Five cable strands, webbed into a band 1.8 mm thick and 9 mm high, cross the pan joint of a camera head as a flat coil. Design the part that winds the coil's inner end and leads the strands up through the joint. Heights are from the floor on which the band slides, on the pan axis. An acetal neck, 19.2 mm bore at height 57, guides it below. Above, a steel arm 1.2 mm thick, underside at 111.3, has an 18.4 mm eye with a tongue 2.7 mm wide reaching in to radius 7.7; it turns the part. Round the coil's centre there is a 31.4 mm bell with its ceiling at 16.5. A fixed boss, 16.5 mm across, rises to height 4 and must stay clear. The coil's bends must exceed 8 times the band's thickness. It turns 340 degrees at 15 degrees/s, 200,000 times. 2,000 a year.

Drum and tube are one moulding, so nothing can move between the band's grip and the strands' exit. PA6 runs well against the acetal neck.

The drum is 30 mm across. The band's middle then bends at 15.9 mm, 8.8 times its thickness. The drum's wall turns inward on a flat and passes behind its own other end, leaving a gap 7 mm long and, at the drum's roof, 1.4 mm wide. The 1.8 mm band is pressed in after one tighter bend of about 8 mm. The drum's draft of 0.55 degrees on both faces widens the gap to 1.51 mm at the top strand and 1.65 mm at the lowest, so the strands are squeezed by 0.29 to 0.15 mm. A gap of 1.5 mm at the roof would squeeze the lowest strand by only 0.05 mm, and it could slip. The drum is open below and clears the boss.

The tube tapers from 19.6 to 17.8 mm outside, which is its draft, with 1.5 mm walls. At the neck's top it has about 0.2 mm of play all round, and in the eye about 0.3 mm.

A 3 mm notch in the mouth takes the arm's tongue. The rounded mouth stands 1.5 mm above the arm, so the strands don't touch its steel edge.

The model, in build123d:

```python
"""Cassette rotor. The drum on which the band winds, and the tube that carries its strands up through the joint; from the pinch to the tube's mouth nothing moves against it. The floor on which the band slides is at z = 6."""

import math
from build123d import *

PLATE_Z = 1.5
PLATE_FLOOR = 3.5
COIL_TURNS = 4.25
CUP_WALL = 1.5
LID_T = 1
ARBOR_R, ARBOR_Z, ARBOR_FLAT, ARBOR_ROUND = 15, 20, 10.6, 7  # the rotor's drum
PINCH, PINCH_X = 1.4, (-5, 2)  # the gap in the drum's wall that grips the band's inner end: its width at the roof, from which the draft opens it to 1.65 at the lowest strand
ROTOR_R, ROTOR_TOP, ROTOR_PLAY, ROTOR_KEY = (9.8, 8.9), 120, 0.3, 3  # its tube, at the foot and at the mouth; the notch by which the arm drives it
ARM_Z = 117.3


def polar(r, degrees):
    return r * math.cos(math.radians(degrees)), r * math.sin(math.radians(degrees))


def outline(corners, plane=Plane.XY):
    """A face through corners (u, v), or (u, v, radius) where the corner is rounded."""
    with BuildSketch() as sketch:
        with BuildLine():
            Polyline(*[c[:2] for c in corners], close=True)
        make_face()
        for u, v, *radius in corners:
            if radius and radius[0] > 0:
                fillet(sketch.vertices().sort_by_distance((u, v, 0))[0], radius[0])
    face = sketch.face()
    return plane * (face if face.normal_at().Z > 0 else -face)


def turned(profile):
    """Revolves corners (r, z) about Z."""
    revolve(outline(profile, Plane.XZ), Axis.Z)


LID_Z = PLATE_Z + PLATE_FLOOR
CUP_Z = LID_Z + LID_T
ARBOR_ENTRY = 180 - math.degrees(math.asin((ARBOR_FLAT - ARBOR_ROUND) / (ARBOR_R - ARBOR_ROUND)))  # where the wall leaves the circle for its flat
ARBOR_TURN = 90 - 360 * COIL_TURNS - ARBOR_ENTRY


def arbor_face():
    """The drum's wall turns in on a flat and passes inside its own other end; the band is pinched between the two."""
    r, inner, jaw, x = ARBOR_R, ARBOR_R - CUP_WALL, ARBOR_FLAT + PINCH, polar(ARBOR_R - ARBOR_ROUND, ARBOR_ENTRY)[0]
    nose, heel = (PINCH_X[0], math.sqrt(r**2 - PINCH_X[0] ** 2)), (math.sqrt(inner**2 - jaw**2), jaw)
    with BuildSketch() as face:
        with BuildLine():
            Polyline((x, ARBOR_FLAT - CUP_WALL), (PINCH_X[1], ARBOR_FLAT - CUP_WALL), (PINCH_X[1], ARBOR_FLAT), (x, ARBOR_FLAT))
            RadiusArc((x, ARBOR_FLAT), polar(r, ARBOR_ENTRY), -ARBOR_ROUND)
            ThreePointArc(polar(r, ARBOR_ENTRY), (0, -r), nose)
            Polyline(nose, (PINCH_X[0], jaw), heel)
            ThreePointArc(heel, (0, -inner), polar(inner, ARBOR_ENTRY))
            RadiusArc(polar(inner, ARBOR_ENTRY), (x, ARBOR_FLAT - CUP_WALL), ARBOR_ROUND - CUP_WALL)
        make_face()
        fillet([v for v in face.vertices() if min(abs(v.X - end) for end in PINCH_X) < 0.01], 0.6)
    return face.sketch


(foot, mouth), deck = ROTOR_R, ARBOR_Z + CUP_WALL
with BuildPart() as rotor:
    extrude(Location((0, 0, ARBOR_Z), (0, 0, ARBOR_TURN)) * arbor_face(), CUP_Z + ROTOR_PLAY - ARBOR_Z)
    draft(rotor.faces().filter_by(Plane.XY, reverse=True), Plane.XY.offset(ARBOR_Z), -0.55)
    turned([(ARBOR_R + 0.2, ARBOR_Z), (ARBOR_R + 0.2, deck, 0.5), (foot, deck, 1), (mouth, ROTOR_TOP, 0.4), (mouth - CUP_WALL, ROTOR_TOP, 0.9), (foot - CUP_WALL, ARBOR_Z, 0.7)])
    with BuildSketch(Plane.XY.offset(ARM_Z - ROTOR_PLAY)):
        with Locations((mouth, 0)):
            Rectangle(4 * CUP_WALL, ROTOR_KEY)
    extrude(amount=ROTOR_TOP - ARM_Z + ROTOR_PLAY, taper=-0.6, mode=Mode.SUBTRACT)

result = rotor.part
```
